A cage of ribs between two level rings steers falling basketballs forward and then straight down. This rib is one of the front pair, which stops the ball's forward run.

Datum: the lower ring's centre. Both rings are of 10 mm rod.
- lower ring: 160 mm radius to the rod's middle
- upper ring: 192 mm radius, its centre 242 mm higher and 203 mm further back

The rib stands 70 mm to one side of the middle plane and joins the front of both rings. The ball is 238 mm across, weighs 0.6 kg and arrives at up to 5 m/s. It mustn't wedge or meet an edge. The cage is used indoors and is in plain view. Make 2,000 a year.

Because the upper ring sits 203 mm further back, a straight rib would slant right across the ball's way out. This one drops from the upper ring, runs forward and down at 33 degrees, then curves back to upright at the lower ring, so the ball leaves straight down.

It is 10 mm S235 rod, the same as the rings, bent on a CNC bender in one plane and welded at both ends. A smooth round rod shows the ball no edge.

The lower bend has a radius of 180 mm. That is well over the ball's 119 mm, so the ball rolls round it instead of lodging in a corner. The upper bend is tight, 20 mm, to fit within a 16 mm drop under the ring. Both ends point straight up and down and stop at the rings' surfaces, which makes plain butt welds. Only 5 mm of the upper end and 8 mm of the lower end are straight, too little for the bender to hold, so the rod is bent with longer ends, which are then sawn off square to length.

The model, in FreeCAD:

```python
"""Front rib. The origin lies in the rib's own plane, level with the lower ring's centre and 70 mm to the side of it; +y points back."""

import FreeCAD as App
import Part
from FreeCAD import Vector
from math import cos, sqrt, tan

GAP = 0.05  # where two pieces touch along a line
ROD = 10
BUTT = ROD / 2 + GAP  # from the middle of a ring to the end of a rod that is welded square against it
FEEDER_Y, FEEDER_TOP, FEEDER_R, OUTLET_Z, OUTLET_R = 203, 1902, 192, 1660, 160


def chord(radius, x):
    return sqrt(radius**2 - x**2)


def bent_rod(points, radii, d=ROD):
    """Sweeps a round section along straight runs between points, with bends at the corners."""
    runs = [(b - a).normalize() for a, b in zip(points, points[1:])]
    edges, start = [], points[0]
    for corner, before, after, radius in zip(points[1:], runs, runs[1:], radii):
        half_angle = before.getAngle(after) / 2
        leg = radius * tan(half_angle)
        bend_start, bend_end = corner - before * leg, corner + after * leg
        inward = (after - before).normalize()
        middle = corner + inward * (radius / cos(half_angle) - radius)
        edges.append(Part.makeLine(start, bend_start))
        edges.append(Part.Arc(bend_start, middle, bend_end).toShape())
        start = bend_end
    edges.append(Part.makeLine(start, points[-1]))
    section = Part.Wire([Part.makeCircle(d / 2, points[0], runs[0])])
    return Part.Wire(edges).makePipeShell([section], True, False)


def feeder_rib_path(x, top, foot):
    """Seen from the side, from the top ring to the outlet ring."""
    upper, lower, height = FEEDER_Y - chord(FEEDER_R, x), -chord(OUTLET_R, x), FEEDER_TOP - OUTLET_Z - BUTT
    return [
        Vector(0, upper, height),
        Vector(0, upper, height - top),
        Vector(0, lower, BUTT + foot),
        Vector(0, lower, BUTT),
    ]


result = bent_rod(feeder_rib_path(70, 16, 105), (20, 180))
Part.show(result)
```
